Each of a bench robot's two hollow columns has a 25 mm opening in its inner face, just above the deck, through which cables are pulled during assembly; it has to be closed afterwards and opened again for repairs. From the column's front edge and the deck, the opening is centred 65 mm back and 36.5 mm up in a flat face 130 mm deep, and the column has M3 threads 25 and 105 mm back, 8.5 and 64.5 mm up. It carries no load beyond a knock from a hand, works indoors among flux fumes, and 600 are needed a year.

This is a cover, so it should be flat, light and quick to take off. I cut it by laser from 1.5 mm 5052 sheet and anodise it, which stands up to flux fume and wiping. No bend is needed.

The plate is 126 x 72 mm. That leaves 2 mm of column showing at the front and rear edges, so a small error in position doesn't make it stick out, and the lower edge stays 0.5 mm above the deck's level. Around the 25 mm opening it overlaps by at least 23 mm.

Four 3.4 mm holes on 80 x 56 mm match the column's threads. The pattern is symmetrical about the plate's centre, so the same piece fits the left and right columns either way up. The corners have a 1 mm radius to take off the sharp point.

CAD program (CadQuery, mm):

```python
"""Column foot plate, drawn flat: the origin is the centre of the column's opening, x runs along the column's depth, y along its height, and z = 0 lies on the column's face."""

import cadquery as cq


def grid(w, l):
    return [(i * w / 2, j * l / 2) for i in (-1, 1) for j in (-1, 1)]


CLEAR = {3: 3.4, 4: 4.5, 5: 5.5, 6: 6.6}
REAR = 130
COL_WEBS = (25, 105)
FOOT_PLATE_H, FOOT_PLATE_T = 72, 1.5
FOOT_PLATE_SCREWS = grid(COL_WEBS[1] - COL_WEBS[0], 56)


def make_column_foot_plate():
    return (
        cq.Workplane("XY")
        .rect(REAR - 4, FOOT_PLATE_H)
        .extrude(FOOT_PLATE_T)
        .edges("|Z")
        .fillet(1)
        .faces(">Z")
        .workplane(origin=(0, 0, FOOT_PLATE_T))
        .pushPoints(FOOT_PLATE_SCREWS)
        .hole(CLEAR[3])
    )


result = make_column_foot_plate()
```
